- The top of a small off-road vehicle, on which students mount their own equipment: 5 kg, placed anywhere.
- Datum: centre of the top face, x to the rear.
- It rests on six posts with M3 threads at x = -100, -50 and 100, y = ±50. The frame lies 30 mm below its underside.
- Equipment mounts need 4 mm holes at 10 mm pitch over at least 180 x 100 mm, and some on upright faces at front and rear.
- A rocker switch snaps into a cut-out of 28.5 x 13 mm in 2 mm sheet. It must be reachable from behind with the top loaded.
- Servo leads enter from the front, under the edge, and need 5 mm.
- At full bump the tyres come to about 73 mm from the centre line.
- 1,000 a year.

I start from the load. If 49 N stands midway between posts 150 mm apart, the moment is 49 x 150 / 4 = 1,840 N mm. Across a row of eleven holes, 76 mm of 2 mm sheet is left, and the stress is 1,840 / 51 = 36 MPa. 5052 aluminium carries that easily, and 2 mm is also what the switch snaps into.

The sheet is 227 x 120 mm, which clears the tyres by about 13 mm a side. It has 21 x 11 holes at 10 mm pitch, and the post screws use six of them, so they need no holes of their own.

Both ends fold down 26 mm. That stiffens the ends, gives two rows of upright holes, and leaves 6 mm above the frame for the leads. The switch sits in the rear flange, 15 mm below the top, and the holes round it are left out. The turret punches everything flat, then two folds finish the shape before black anodising.

The model, in CadQuery:

```python
"""Deck."""

import cadquery as cq

SHEET = 2
BEND_R = 2
GRID = 10  # mounting grid: 4 mm holes at 10 mm pitch
GRID_HOLE = 4
BODY_W = 120
GRID_ROWS = range(-50, 51, GRID)
DECK_L = 227
DECK_COLUMNS = range(-100, 101, GRID)
DECK_FLANGE = 26
DECK_CORNER = 8
SWITCH_AT = (-15, 15)  # y, and depth under the deck's top
SWITCH_CUT = (28.5, 13)  # cut-out of a 31 x 15 rocker switch

DECK_TOP_HOLES = [(x, y) for x in DECK_COLUMNS for y in GRID_ROWS]
DECK_FRONT_HOLES = [(y, -k * GRID) for y in GRID_ROWS for k in (1, 2)]
DECK_REAR_HOLES = [(y, z) for y, z in DECK_FRONT_HOLES if abs(y - SWITCH_AT[0]) > SWITCH_CUT[0] / 2 + GRID_HOLE]

base = cq.Workplane("XY", origin=(0, 0, -DECK_FLANGE))
inside = (
    base.box(DECK_L - 2 * SHEET, BODY_W, DECK_FLANGE - SHEET, centered=(True, True, False))
    .edges("|Y and >Z")
    .fillet(BEND_R)
)
deck = (
    base.box(DECK_L, BODY_W, DECK_FLANGE, centered=(True, True, False))
    .edges("|Y and >Z")
    .fillet(BEND_R + SHEET)
    .edges("|X and <Z")
    .fillet(DECK_CORNER)
    .cut(inside)
)

deck = deck.cut(cq.Workplane("XY").pushPoints(DECK_TOP_HOLES).circle(GRID_HOLE / 2).extrude(-2 * SHEET))
for side, holes in ((-1, DECK_FRONT_HOLES), (1, DECK_REAR_HOLES)):
    deck = deck.cut(
        cq.Workplane("YZ", origin=(side * DECK_L / 2, 0, 0))
        .pushPoints(holes)
        .circle(GRID_HOLE / 2)
        .extrude(1.5 * SHEET, both=True)
    )
deck = deck.cut(
    cq.Workplane("XY").box(3 * SHEET, *SWITCH_CUT).translate((DECK_L / 2, SWITCH_AT[0], -SWITCH_AT[1]))
)

result = deck
```
